A vertical spindle runs in a round bearing housing, 104 mm across, with a 62 mm bore and four M6 threads on an 84 mm circle in its top face. This part closes the top. Heights from that face: the upper ball bearing's outer ring ends at -4 mm and must be held down; the 35 mm spindle widens to 50 mm at +14 mm; a thrust bearing, 52 mm across and 12 mm high, sits directly under that shoulder; a 50 x 62 x 7 mm seal runs on it. A sliding sleeve comes down to +28 mm. Pulling loads the thrust bearing with 2.4 kN downward. Greased inside, muddy outside; 120 a year.

One turned C45 piece does four jobs from a common axis. Its spigot, 61.9 mm across and 4 mm long, centres it in the bore and ends on the ball bearing's outer ring. A 54 mm relief, 1.5 mm deep, keeps it off the inner ring.

The thrust bearing's seat lies at +2 mm, on a ledge with a 38 mm bore round the spindle. The ledge is 4.5 mm thick at the relief, where 2.4 kN shears it with only 2400 / (π x 54 x 4.5) = 3 MPa. The 52.5 mm bore above leaves the bearing free sideways, and the seal sits flush in a 62 mm recess at the top.

The flange is 22 mm high, which leaves 6 mm under the sleeve. Its four screw heads are sunk 6 mm in 11 mm counterbores.

The part in CadQuery (millimetres):

```python
"""Chuck cap. Z = 0 is the spigot's lower end, 4 mm under the housing's top face."""

import cadquery as cq

CLEAR = {3: 3.4, 4: 4.5, 5: 5.5, 6: 6.6, 8: 9, 10: 11, 12: 13.5, 16: 17.5}
EDGE = 0.5  # chamfer on turned edges
HOUSING_D = 104
HOUSING_PCD = 84
CAP, CAP_BORE = [(61.9, 4), (HOUSING_D, 22)], [(54, 1.5), (38, 4.5), (52.5, 13), (62, 7)]  # bearing 51107 and seal 50 x 62 x 7


def contour(steps, inside=False, edge=EDGE):
    """Radius and height along a row of (diameter, length) steps, with the outer corners chamfered."""
    points, z, way = [], 0, -1 if inside else 1
    for k, (d, length) in enumerate(steps):
        for other, height, sign in ((k - 1, z, 1), (k + 1, z + length, -1)):
            step = way * (d - steps[other][0]) / 2 if 0 <= other < len(steps) else 2 * edge
            corner = [(d / 2 - way * edge, height), (d / 2, height + sign * edge)][::sign]
            points += corner if step > 1.5 * edge and length > 2 * edge else [(d / 2, height)]
        z += length
    return points


result = (
    cq.Workplane("XZ")
    .polyline([*contour(CAP), *contour(CAP_BORE, inside=True)[::-1]])
    .close()
    .revolve(360, (0, 0), (0, 1))
    .faces(">Z")
    .workplane(origin=(0, 0, 0))
    .polarArray(HOUSING_PCD / 2, 45, 360, 4)
    .cboreHole(CLEAR[6], 11, 6)
)
```
